- Pivot shaft for the elbow and the wrist of a robot's folding camera neck; one design serves both.
- Datum: the neck's middle plane, with everything alike on both sides but for a sleeve at the elbow's left end.
- Inner link: two plates, inner faces at 29 mm, each with a flanged ball bearing 10 × 22 × 6 mm. The 1.5 mm flange is on the inside, and the inner ring is 14 mm across.
- Outer members: two plates from 36 mm outward, 4 mm thick at the elbow and 6 mm at the wrist, with reamed 10 mm holes. They must be clamped to the shaft, by M5 button head screws with washers 15 mm across and 2 mm thick. At the elbow's left end, the 14 mm flange of a sleeve for the levelling crank takes the washer's place.
- A 2.5 mm spacer fills the gap between inner ring and outer plate.
- Load: up to 750 N from the elbow's actuator as it drives, and about 1.2 kN over a kerb, shared by both bearings. Slow swings of up to 66° at the elbow and 102° at the wrist.
- Sand and rain, no regreasing. 120 a year.

Sand and rain rule out a shaft that depends on paint or plating at its bearing seats, so this one is turned from stainless 303, which also cuts and taps cleanly.

The middle is 13 mm thick and ends in shoulders 27.5 mm from the middle plane, where the bearing flanges begin. It is smaller than the 14 mm inner ring, so the shoulder cannot rub on the outer one.

Both ends are 9.99 mm in diameter and slide into bearing, spacer and plate. Each is tapped M5, 12 mm deep. A screw then clamps plate, spacer and inner ring against the shoulder, and only the bearing turns. The screw's head is 9.5 mm across and would sink into the plate's 10 mm hole, so it must press through the washer or the sleeve's flange.

The shaft is 79 mm long. Its ends stop 0.5 mm inside the elbow's plates, so that the screw clamps the plate and not the shaft's end.

Over a kerb, each end carries 600 N at a lever of about 7.5 mm. Over the tapped section that is some 50 MPa.

The model, in CadQuery:

```python
"""Neck shaft."""

import cadquery as cq

PITCH = {3: 0.5, 4: 0.7, 5: 0.8, 6: 1, 8: 1.25}
PLATE = 4
LEAD_IN = 0.5
JOURNAL_PLAY = 0.01
UPPER_X = 29
LOWER_X = 36
NECK_SHAFT = 10
NECK_SHOULDER = 14
NECK_FLANGE = 1.5


def turned(profile):
    """Revolves corners (radius, z) about an upright axis."""
    return cq.Workplane("XZ").polyline(profile).close().revolve(360, (0, 0, 0), (0, 1, 0))


def blind_tap(m, tip, depth):
    """Threads of that depth, with three pitches of core hole below."""
    core = m - PITCH[m]
    thread_end = tip - depth
    core_end = thread_end - 3 * PITCH[m]
    return turned([
        (0, tip),
        (m / 2, tip),
        (m / 2, thread_end),
        (core / 2, thread_end),
        (core / 2, core_end),
        (0, core_end - 0.3 * core),
    ])


def shaft_end(inner):
    """One end of a pivot shaft whose bearings sit in plates at inner."""
    r, shoulder, end = (NECK_SHAFT - JOURNAL_PLAY) / 2, inner - NECK_FLANGE, inner + LOWER_X - UPPER_X + PLATE - 0.5
    return [(r - LEAD_IN, end), (r, end - LEAD_IN), (r, shoulder), (NECK_SHOULDER / 2 - 0.5, shoulder)]


def spindle(end, m, depth):
    """A pin with two like ends, each tapped."""
    tip = end[0][1]
    pin = turned([(0, tip), *end, *[(r, -z) for r, z in reversed(end)], (0, -tip)])
    tap = blind_tap(m, tip, depth)
    return pin.cut(tap).cut(tap.mirror("XY"))


SHAFT_TAP = (5, 12)

result = spindle(shaft_end(UPPER_X), *SHAFT_TAP)
```
